Design the piece that keeps a removable arm pad in the saddle of a forearm-worn unit.

1. Saddle, measured from the forearm's axis: radius 33 mm from the crown (90°) round the thumb side, and a flat 33 mm high from the crown to a lug face at X = 41.5 mm. Along the arm, measured from the unit's rear edge, it runs from Y = 2.25 to 70 mm.
2. A slot for a strap opens through the saddle at 207°, between Y = 6.4 and 57.6 mm. Keep clear of it.
3. The pad is 3 mm thick, with loop fabric on its outer face, and covers the whole saddle.
4. The joint holds up to 45 N along the arm, yet peels apart by hand for cleaning and to reach two screws underneath. Their countersinks, 5.7 mm wide, open into the saddle at X = -2.6 and 35.2 mm, both at Y = 66.5 mm. Keep them open.
5. Take no more than 1 mm of the arm's room.

It is worn against a warm arm indoors. Twenty are needed each year.

The pad already has loops, so the mating half is hook tape. A low moulded type only 0.5 mm thick takes half of the room allowed. It is self-adhesive and stays in the saddle when the pad is peeled away.

A strip 50 mm wide is cut flat by laser and pressed into the curve. It starts at X = 39 on the flat, 2.5 mm short of the lug, and ends at 205°, 2° before the strap's slot. Its length is then 39 + 66 = 105 mm. Along the arm it lies from Y = 7 to 57 mm, over 6 mm short of the screws' countersinks, so they are open once the pad is off.

That gives about 5,200 mm² of hooks. The whole 45 N along the arm is under 0.01 MPa of shear, so width isn't needed for strength: it keeps the pad flat over most of the saddle.

The model, in CadQuery:

```python
"""Hook tape."""

import math
import cadquery as cq

SADDLE_R = 33.0
STRAP_W = 50.0
STRAP_Y = 32.0
TAPE_END = 205.0
TAPE_T, TAPE_END_X = 0.5, 39.0  # hook tape in the saddle, on which the pad's loop face catches


def polar(r, angle):
    """The point at that radius and angle (degrees) about the saddle's axis."""
    a = math.radians(angle)
    return r * math.cos(a), r * math.sin(a)


inner_r = SADDLE_R - TAPE_T
middle = (90 + TAPE_END) / 2

result = (
    cq.Workplane("XZ", origin=(0, STRAP_Y + STRAP_W / 2, 0))
    .moveTo(TAPE_END_X, SADDLE_R)
    .lineTo(0, SADDLE_R)
    .threePointArc(polar(SADDLE_R, middle), polar(SADDLE_R, TAPE_END))
    .lineTo(*polar(inner_r, TAPE_END))
    .threePointArc(polar(inner_r, middle), (0, inner_r))
    .lineTo(TAPE_END_X, inner_r)
    .close()
    .extrude(STRAP_W)
)
```
